- One of four brackets that hang a drone's liquid tank, with the batteries on it, from the landing legs.
- Datum: a point on the leg's axis. The leg is a carbon tube, 18 mm across, that leans 20 degrees from upright with its foot outward. It must not be drilled here.
- The tank's ledge hangs under a level plane 19 mm below the datum. An upright M5 x 35 bolt comes up through it, 14.7 mm inboard of the datum; 9 mm of it stand above the plane.
- A cap closes round the leg's outboard side, with four M3 x 16 screws at ±8 along the leg and ±12 across.
- Load: 90 N downward on the bolt, in a hard pull-up.
- Spray, rain and washing.
- 4,800 a year.

The leg can't be drilled, so the bracket has to grip it. It is a half shell, 30 mm long, on the 18 mm tube, and stops 0.3 mm short of the middle so that the cap's screws really clamp.

From this shell a solid pad, stiffened by a rib along each side, reaches inboard to the bolt. Its foot is cut 20 degrees off square to the leg, so that it stands level on the plane 19 mm below the datum and the bolt pulls square. The load's moment about the leg is 90 x 14.7 = 1.3 N m, spread over the 30 mm of grip.

I die-cast it in A380: it holds metal threads, and the whole shape draws straight off the leg's side with 2 degrees of draft. The M5 thread runs through about 8 mm of pad, which suits the bolt's 9 mm. Four M3 threads in the ears take the cap's screws. Powder coat protects the casting.

The part in build123d (millimetres):

```python
"""Tank bracket."""

import math
from build123d import *

CAST_DRAFT = 2
SPLIT = 0.3  # each half of a clamp stops so far short of the middle
LEG_D = 18
LEG_SPLAY = 20
SKID_X = 252
SKID_Z = 19
TEE_D = 24
BRACKET_Z, BRACKET_LENGTH, BRACKET_SCREWS, BRACKET_EAR = 226, 30, (8, 12), 6.5
LEDGE_Z = (185, 207)
TANK_BOLT_X = 162


def sin(angle):
    return math.sin(math.radians(angle))


def cos(angle):
    return math.cos(math.radians(angle))


def tan(angle):
    return math.tan(math.radians(angle))


def inset(outline, by):
    """An anticlockwise outline with every side moved inward."""
    corners = []
    for before, corner, after in zip(outline[-1:] + outline[:-1], outline, outline[1:] + outline[:1]):
        a, b = (Vector(corner) - Vector(before)).normalized(), (Vector(after) - Vector(corner)).normalized()
        shift = Vector(-a.Y - b.Y, a.X + b.X) * (by / (1 + a.dot(b)))
        corners.append((corner[0] + shift.X, corner[1] + shift.Y))
    return corners


def stack(*levels):
    """A solid with flat sides through (outline, z) levels."""
    rings = [[(x, y, z) for x, y in outline] for outline, z in levels]
    sides = [[a[k - 1], a[k], b[k], b[k - 1]] for a, b in zip(rings, rings[1:]) for k in range(len(a))]
    return Solid(Shell([Face(Wire.make_polygon(corners)) for corners in (rings[0], rings[-1], *sides)])).fix()


def prism(outline, z0, z1, draft=0):
    """An anticlockwise outline drawn from z0 to z1, narrowing by the draft."""
    return stack((outline, z0), (inset(outline, abs(z1 - z0) * tan(draft)), z1))


def block(x0, x1, y0, y1, z0, z1, draft=0):
    return prism([(x0, y0), (x1, y0), (x1, y1), (x0, y1)], z0, z1, draft)


def rod(d, start, end, draft=0):
    """A round bar or bore of diameter d at its start, narrowing by the draft."""
    way = Vector(end) - Vector(start)
    plane = Plane(start, z_dir=way)
    return Solid.make_cone(d / 2, d / 2 - way.length * tan(draft), way.length, plane) if draft else Solid.make_cylinder(d / 2, way.length, plane)


def peg(d, z0, z1, draft=0, at=(0, 0)):
    return rod(d, (*at, z0), (*at, z1), draft)


def turned(profile, axis=Axis.Z):
    """A profile of (radius, place along the axis), revolved about Z or X."""
    points = [(r, 0, h) if axis == Axis.Z else (h, 0, r) for r, h in profile]
    return Solid.revolve(Face(Wire.make_polygon(points)), 360, axis)


def corners(x, y):
    return [(-x, -y), (x, -y), (x, y), (-x, y)]


def at(place, way=(0, 0, 1), x=None):
    """The place of a piece whose z points that way."""
    return Plane(place, x_dir=x, z_dir=way).location


def hole(place, along, d, depth, **more):
    """A drilled hole; more: tap and tap_depth, pitch, ream, countersink."""
    return {"at": tuple(place), "along": tuple(along), "d": d, "depth": depth, **more}


def tapped(place, along, size, depth, through=False):
    pitch = {3: 0.5, 4: 0.7, 5: 0.8}[size]
    return hole(place, along, round(size - pitch, 1), depth + (5 if through else 4) * pitch + 1, tap=size, tap_depth=depth + 2.5 * pitch * through)


def drilled(holes):
    """What the drills take out; a thread stands at its major diameter."""
    cuts = []
    for h in holes:
        r, depth = h.get("ream", h["d"]) / 2, h["depth"]
        profile = [(0, -1), (r, -1), (r, depth - 0.6 * r), (0, depth)]
        if "tap" in h:
            profile[1:2] = [(h["tap"] / 2, -1), (h["tap"] / 2, h["tap_depth"]), (r, h["tap_depth"])]
        if "countersink" in h:
            profile[1:2] = [(h["countersink"] / 2, -1), (h["countersink"] / 2, 0), (r, h["countersink"] / 2 - r)]
        cuts.append(turned(profile).moved(at(h["at"], h["along"])))
    return cuts


def half_barrel(d, length, draft):
    """The upper half of a barrel along X, with drafted ends."""
    return rod(d, (-length / 2, 0, 0), (length / 2, 0, 0)) & block(-length / 2, length / 2, -d, d, SPLIT, d, draft)


def ears(spots, d, height, draft):
    """Screw bosses on a half clamp, each with its web to the barrel."""
    return [s for x, y in spots for s in (peg(d, SPLIT, height, draft, (x, y)), block(x - d / 4, x + d / 4, *sorted((y / 3, y)), SPLIT, height - 1, draft))]


def leg_x(z):
    return SKID_X - (z - SKID_Z) * tan(LEG_SPLAY)


def leg_bore():
    return rod(LEG_D, (-60, 0, 0), (60, 0, 0))


def bracket_foot():
    """The face that stands on the tank's ledge; z points up, and the origin lies on the bolt."""
    up, out = Vector(cos(LEG_SPLAY), 0, -sin(LEG_SPLAY)), Vector(-sin(LEG_SPLAY), 0, -cos(LEG_SPLAY))
    return Plane(up * (LEDGE_Z[1] - BRACKET_Z) + out * (TANK_BOLT_X - leg_x(BRACKET_Z)), x_dir=out, z_dir=up)


def bracket_casting():
    """The leg runs along X, and z points at the tank."""
    half = BRACKET_LENGTH / 2
    with BuildPart() as bracket:
        add(block(-half - 4, -5, -10, 10, SPLIT, 26, CAST_DRAFT))
        add([block(-half, half - 3, y - 1.8, y + 1.8, SPLIT, 25.5, CAST_DRAFT) for y in (-7.5, 7.5)])
        add(half_barrel(TEE_D, BRACKET_LENGTH, CAST_DRAFT))
        add(ears(corners(*BRACKET_SCREWS), 7.5, BRACKET_EAR + 2, CAST_DRAFT))
        split(bisect_by=bracket_foot())
        add(leg_bore(), mode=Mode.SUBTRACT)
    return bracket.part


def bracket_holes():
    return [tapped(bracket_foot().origin, bracket_foot().z_dir, 5, 7.5, True),
            *(tapped((*spot, SPLIT), (0, 0, 1), 3, BRACKET_EAR + 1.7, True) for spot in corners(*BRACKET_SCREWS))]


with BuildPart() as bracket:
    add(bracket_casting())
    add(drilled(bracket_holes()), mode=Mode.SUBTRACT)

result = bracket.part
```
